A sliding rod locks the head of a cabinet door when a gearbox pushes it up 22.6 mm. The gearbox holds it by a peg, 3.8 mm wide and 2.2 mm long, ending 0.4 mm above the door, which drops in from the front under a tongue 8 mm wide with a round end 4 mm past the peg's axis. With the rod up, and measured from that axis, the keeper's mouth is 929 mm above. Its socket is 21 mm deep, 18 mm wide and 8 mm high, flared by 1.5 mm at the mouth. Guides with channels 14.8 mm wide, 7.6 mm high and rounded to R3.9 leave up to 399 mm of rod free. A jammed rod is pushed with 417 N. It should catch a door that stands 6 mm ajar, and its dark surface rubs in the guides. Yearly number: 400.

Round-edged S235 bar, 14 × 7 mm, runs in the guides with 0.4 mm to each side. Over 399 mm it buckles at about 4,000 N, ten times the push. It is blackened and waxed, because paint would rub off.

The tip lies 947 mm from the peg's axis, so it enters the keeper by 18 mm, stops 3 mm short of the socket's end and draws back 4.6 mm clear of the mouth. Four 30° bevels leave a tip 8 mm wide that ends 3 mm above the rod's back. It therefore slips under the 9.5 mm mouth with the door 6 mm ajar.

At the lower end a seat 9 mm wide is milled down to 2.2 mm for the tongue, with a 4 mm hole for the peg. The bar runs 6 mm past the hole's centre. About 1.8 mm of the peg sits in the hole, so the bearing stress is 417 / (3.8 × 1.8) = 61 MPa, well within mild steel.

The part in CadQuery (millimetres):

```python
"""Upper rod, lying down: +Y is up, toward the keeper, and +Z points out of the door.

The origin is on the axis of the peg's hole, at the rod's back."""

from math import radians, tan
import cadquery as cq

HANDS = -1, 1
SILL = 124
LINTEL = 1939
KNOB_Z = 955
KEEPER_Z = SILL - 2, LINTEL + 2
ROD_W, ROD_T = 14, 7  # round-edged steel bar, as half-round isn't stocked
ENGAGE = 18
TIP_LAND, TIP_W, TIP_ANGLE = (1, 3), 8, 30  # four bevels lead the rod onto the frame and into its keeper
TONGUE_W = 8
ROD_TAIL = 6
PEG_D = 4
PEG_L = 2.2
PEG_Y = 57
LAP_W, LAP_T = TONGUE_W + 1, PEG_L
UPPER_ROD = KEEPER_Z[1] + ENGAGE - KNOB_Z - PEG_Y  # from hole to tip

tip = UPPER_ROD

ramp = ROD_T / tan(radians(TIP_ANGLE))
rod = (
    cq.Workplane("XZ", origin=(0, -ROD_TAIL, 0))
    .center(0, ROD_T / 2)
    .slot2D(ROD_W, ROD_T)
    .extrude(-(tip + ROD_TAIL))
)

for across, land in ((1, 0, 0), TIP_LAND), ((0, 0, 1), (-TIP_W / 2, TIP_W / 2)):  # lead-ins
    plane = cq.Plane(origin=(0, 0, 0), xDir=(0, 1, 0), normal=across)
    for s, v in zip(HANDS, land):
        bevel = (
            cq.Workplane(plane)
            .polyline([(tip, v), (tip, v + s * ROD_T), (tip - ramp, v + s * ROD_T)])
            .close()
            .extrude(ROD_W, both=True)
        )
        rod = rod.cut(bevel)

# seat of the rack's tongue
seat = (
    cq.Workplane("XY", origin=(0, -ROD_TAIL, LAP_T))
    .slot2D(2 * ROD_TAIL + LAP_W, LAP_W, 90)
    .extrude(ROD_T)
)
peg_hole = cq.Workplane("XY").circle(PEG_D / 2).extrude(LAP_T)

result = rod.cut(seat).cut(peg_hole)
```
